Titration ends on single drops, and this tip forms them at the outlet of a bottle-top burette. It continues a vertical FEP tube, 5 mm outside and 3 mm inside, whose end is 237 mm above the bench, while a flask on its stirrer reaches 195 mm; a soft closing cap, 21.6 mm deep inside, narrows from 4.9 to 4.7 mm over its first 10 mm and then tapers to 2.4 mm. Water with a surface tension of 0.072 N/m, ethanol, dilute hydrochloric acid and sodium hydroxide pass at up to 2.5 bar, the tip is steamed at 121 °C for 20 minutes, and 3,000 a year are required.

Drop size follows from the edge that the drop hangs on. The end face is therefore only 1.7 mm across, where water can hold π x 1.7 x 0.072 = 0.38 mN, or about 0.04 ml. A blunt 5 mm end could hold 0.12 ml.

The tip is moulded in FEP, the same material as the tube, and butt-welded to it. Equal diameters of 5 and 3 mm at the joint leave no step inside or out. The bore narrows to 1.1 mm over 17 mm, and a 0.7 mm jet, 4 mm long, is drilled through the rest.

The first 7 mm outside are nearly straight, from 5 to 4.9 mm, so that the cap grips them with about 0.1 mm of squeeze. A rounded taper leads on to the narrow end face.

With 21 mm of length the outlet is 216 mm above the bench, which leaves 21 mm over the flask.

CAD program (FreeCAD, mm):

```python
"""Spout tip. Its origin is the centre of the joint with the tube, 237 mm above the bench; the outlet points down, to -Z."""

import math

import FreeCAD as App
import Part
from FreeCAD import Vector

SLOPE = 0.01  # draft of long flat faces
SPOUT_TUBE = (5, 1)
TIP_L, TIP_STRAIGHT, TIP_D = 21, 11, 1.7
TIP_JET, TIP_JET_L = 0.7, 4


def rounded(before, corner, after, radius):
    """The arc that rounds a corner, as its start, middle and end."""
    back = (before - corner).normalize()
    ahead = (after - corner).normalize()
    half_turn = (math.pi - back.getAngle(ahead)) / 2
    reach = radius * math.tan(half_turn)
    inward = (back + ahead).normalize()
    middle = corner + inward * (radius / math.cos(half_turn) - radius)
    return corner + back * reach, middle, corner + ahead * reach


drilled = True

r, floor = SPOUT_TUBE[0] / 2, TIP_JET_L - TIP_L
rim = Vector(r, 0, 0)
bend = Vector(r - SLOPE * TIP_STRAIGHT, 0, -TIP_STRAIGHT)
end = Vector(TIP_D / 2, 0, -TIP_L)
start, middle, stop = rounded(rim, bend, end, 55)

arc = Part.Arc(start, middle, stop).toShape()
lines = Part.makePolygon([
    stop,
    end,
    Vector(0, 0, -TIP_L),
    Vector(0, 0, floor),
    Vector(0.55, 0, floor),
    Vector(r - SPOUT_TUBE[1], 0, 0),
    rim,
    start,
])
profile = Part.Face(Part.Wire([arc] + lines.Edges))
tip = profile.revolve(Vector(0, 0, 0), Vector(0, 0, 1), 360)
if drilled:
    tip = tip.cut(Part.makeCylinder(TIP_JET / 2, TIP_JET_L, Vector(0, 0, -TIP_L)))

result = tip
Part.show(result)
```
